The operator of a bench router needs a stop and a start button in front of the machine. Please design their mount; one a year.

Datum: the bench, under the front edge of the machine's 12 mm plywood base. The base has 2.2 mm pilots for 2.9 mm screws in that edge, 24 mm either side of the mount's middle, which lies 32 mm from the base's right-hand end, and 6.5 mm above the bench.

Both buttons have a 16 mm threaded neck, a 20 mm collar and a body that reaches 28 mm below the panel. The stop knob is 30 mm across. The stop button goes 93 mm ahead of the edge and the start button 60 mm, both facing up. Their 3.2 mm lead needs a clip close to the base.

A hurried hand presses with up to 50 N, and the mount must neither tip nor slide.

A press of 50 N should go into the bench, not into two small screws in plywood. The bracket is therefore a bridge: one strip of 1.52 mm aluminium runs from the base's edge along the bench, up, forward over the buttons and down to the bench again. It is laser-cut and folded four times. The lip on the base is 60 mm wide to reach both screws, and the strip is 32 mm.

The top is 40 mm high, so the button bodies end 12 mm above the bench. The holes are 16.2 mm.

The stop button sits 22 mm from the front leg in a span of about 74 mm, so a press bends the top with 0.77 N m. Beside the hole 15.8 mm of strip is left, which gives about 130 MPa, against a yield of some 190 MPa. A small hole in the rear upright takes the lead clip's screw.

The model, in CadQuery:

```python
"""Stop bracket. Holds the stop and start buttons on the bench, ahead of everything that moves; origin under the base's front edge"""

import cadquery as cq

SIDES = (-1, 1)
THIN_SHEET = 1.52
M2, M3, M4, M6 = 2, 3, 4, 6
ST29, ST35, ST42, WOOD3, WOOD4 = 2.9, 3.5, 4.2, 3, 4  # thread-forming screws
CLEAR = {M2: 2.2, ST29: 3.2, M3: 3.4, ST35: 3.8, M4: 4.5, M6: 6.6}
PILOT = {ST29: 2.2, WOOD3: 2.1, ST35: 2.7, WOOD4: 2.8, ST42: 3.2}
BASE_T = 12
STOP_Y = -93
START_Y = -60
STOP_HOLE_D = 16.2
STOP_BRACKET_W, STOP_BRACKET_H, STOP_BRACKET_Y = 32, 40, (-115, -40)
STOP_LIP_W, STOP_LIP_D, STOP_SCREW_X, STOP_SCREW_Z = 60, 20, 24, 6.5
STOP_CLIP = (6, 22)


def folded(path, t, width):
    """A sheet of the given width whose middle runs along path in YZ, with square bends whose inside radius is t."""
    points = [cq.Vector(*point) for point in path]
    ways = [(b - a).normalized() for a, b in zip(points, points[1:])]
    normals = [cq.Vector(-way.y, way.x) * (t / 2) for way in ways]
    shifts = [normals[0], *(a + b for a, b in zip(normals, normals[1:])), normals[-1]]
    outline = [p - s for p, s in zip(points, shifts)] + [p + s for p, s in zip(points, shifts)][::-1]
    sheet = (
        cq.Workplane("YZ", origin=(-width / 2, 0, 0))
        .polyline([(p.x, p.y) for p in outline])
        .close()
        .extrude(width)
    )
    for k in range(1, len(points) - 1):
        inward = shifts[k] * ways[k - 1].cross(ways[k]).z
        for corner, radius in ((points[k] + inward, t), (points[k] - inward, 2 * t)):
            sheet = sheet.edges(cq.selectors.NearestToPointSelector((0, corner.x, corner.y))).fillet(radius)
    return sheet


t, (front, rear) = THIN_SHEET, STOP_BRACKET_Y
top, lip = STOP_BRACKET_H - t / 2, [(-t / 2, BASE_T), (-t / 2, t / 2)]

bracket = folded(
    [*lip, (rear - t / 2, t / 2), (rear - t / 2, top), (front, top), (front, 0)], t, STOP_BRACKET_W
).union(folded([*lip, (-STOP_LIP_D, t / 2)], t, STOP_LIP_W))

result = (
    bracket
    .copyWorkplane(cq.Workplane("XY", origin=(0, 0, STOP_BRACKET_H)))
    .pushPoints([(0, y) for y in (STOP_Y, START_Y)])
    .hole(STOP_HOLE_D, t)
    .copyWorkplane(cq.Workplane("ZX"))
    .pushPoints([(STOP_SCREW_Z, side * STOP_SCREW_X) for side in SIDES])
    .hole(CLEAR[ST29], t)
    .copyWorkplane(cq.Workplane("ZX", origin=(0, rear, 0)))
    .pushPoints([(STOP_CLIP[1], STOP_CLIP[0])])
    .hole(PILOT[ST29], t)
)
```
